The robot's head nods 15° each way, and this part is its skeleton: it joins the nodding drive to all the covers. The head weighs about 0.9 kg. Measure from the middle of the tilt axis, x across, z up.

At x +71 is the servo's output face, four M3 on a 16 mm circle. At x −71 a pivot pin ends, with an M4 thread. A fixed yoke fills the space between, out to x ±68.5. On its −x side a fixed screw head, 8.5 mm across, stands 26 mm below the axis and must limit the nod.

The lower bowl offers M3 threads at (±89, ±18), facing up at z −42. A carrier for the helmet screws down with M3 at (±58, ±20), z 62.5, and a cable rises through the middle. Before the carrier is on, the nut that holds the yoke on the neck, 30 mm across flats, is put in and tightened from above through the same place. The covers leave an egg-shaped room 265 wide and 239 deep. Servo peak is 4 N m; 200 a year.

All the interfaces lie on the faces of a hat section, so one bent strip makes the frame: 2.5 mm 5052 aluminium, which bends without cracking and keeps the nodding mass low. It is 60 mm wide.

The cheeks stand 142 mm apart inside, flat against the servo's disc and the pivot pin, and clear the yoke by 2.5 mm. The feet turn outward at z −42 and reach x ±96, where 3.4 mm holes meet the bowl's threads.

The crown's top is at 62.5. Clinch nuts for the carrier go in from below, so a fitter needs no spanner inside the head. A 46 mm hole passes the cable, and before it the neck's nut, 35 mm across its corners, with a socket round it.

The nod's limit is cut into the −x cheek: a 9.3 mm curved slot round the fixed screw head, which stops it at about 17°. Servo peak puts 4 / 0.026 = 154 N on the slot's end, or 7 MPa.

CAD program (CadQuery, mm):

```python
"""Head frame."""

import math
import cadquery as cq


def four(x, y):
    return [(sx * x, sy * y) for sx in (1, -1) for sy in (1, -1)]


def polar(r, angle):
    return (r * math.cos(math.radians(angle)), r * math.sin(math.radians(angle)))


def circle(r, count, start=0):
    return [polar(r, start + k * 360 / count) for k in range(count)]


SHEET, BEND_R = 2.5, 2.5  # all bent brackets
CLEAR = {3: 3.4, 4: 4.5, 5: 5.5, 6: 6.6}  # ISO 273 medium
CLINCH = {3: (4.2, 6.3, 1.5), 4: (5.4, 7.9, 2)}  # self-clinching nuts: hole, body, its height
HORN_H = 5
HORN_PATTERN = circle(8, 4, 45)
TILT = 15
TILT_PIN_R = 26
YOKE_HALF = 66
FRAME_HALF, FRAME_W, FRAME_TOP, FRAME_FOOT, FOOT_X, FOOT_Y = YOKE_HALF + HORN_H, 60, 60, -42, 89, 18
CROWN_PATTERN = four(58, 20)


def hat(inside, depth, foot, width):
    """A hat section: its feet's far faces lie on z = 0, the inside of its crown at z = depth."""
    x, top = inside / 2, depth + SHEET
    right = [(x, depth), (x, 0), (x + foot, 0), (x + foot, SHEET), (x + SHEET, SHEET), (x + SHEET, top)]
    left = [(-px, pz) for px, pz in reversed(right)]
    body = cq.Workplane("XZ").polyline(right + left).close().extrude(width / 2, both=True)
    # inside of the bends, then outside
    body = (
        body.edges("|Y")
        .filter(lambda e: abs(e.Center().x) < x + SHEET + 0.1 and 0.1 < e.Center().z < top - 0.1)
        .fillet(BEND_R)
    )
    return (
        body.edges("|Y")
        .filter(
            lambda e: abs(e.Center().x) < x + SHEET + 0.1
            and (e.Center().z < 0.1 or e.Center().z > top - 0.1)
        )
        .fillet(BEND_R + SHEET)
    )


def cheek(side):
    return cq.Workplane(cq.Plane(origin=(side * (FRAME_HALF + SHEET / 2), 0, 0), xDir=(0, 0, 1), normal=(1, 0, 0)))


result = hat(2 * FRAME_HALF, FRAME_TOP - FRAME_FOOT, FOOT_X + 7 - FRAME_HALF, FRAME_W).translate((0, 0, FRAME_FOOT))

for points, d in (([(0, 0)], 46), (CROWN_PATTERN, CLINCH[3][0]), (four(FOOT_X, FOOT_Y), CLEAR[3])):
    result = result.cut(cq.Workplane("XY").pushPoints(points).circle(d / 2).extrude(2 * FRAME_TOP, both=True))

for side, points, d in ((1, HORN_PATTERN, CLEAR[3]), (-1, [(0, 0)], CLEAR[4])):
    result = result.cut(cheek(side).pushPoints(points).circle(d / 2).extrude(SHEET, both=True))

# the stop screw's head runs in this slot
inner, outer = TILT_PIN_R - 9.3 / 2, TILT_PIN_R + 9.3 / 2
start, end = 180 - TILT - 1, 180 + TILT + 1
slot = (
    cheek(-1)
    .moveTo(*polar(outer, start))
    .threePointArc(polar(outer, 180), polar(outer, end))
    .tangentArcPoint(polar(inner, end), relative=False)
    .threePointArc(polar(inner, 180), polar(inner, start))
    .tangentArcPoint(polar(outer, start), relative=False)
    .close()
    .extrude(SHEET, both=True)
)
result = result.cut(slot)
```
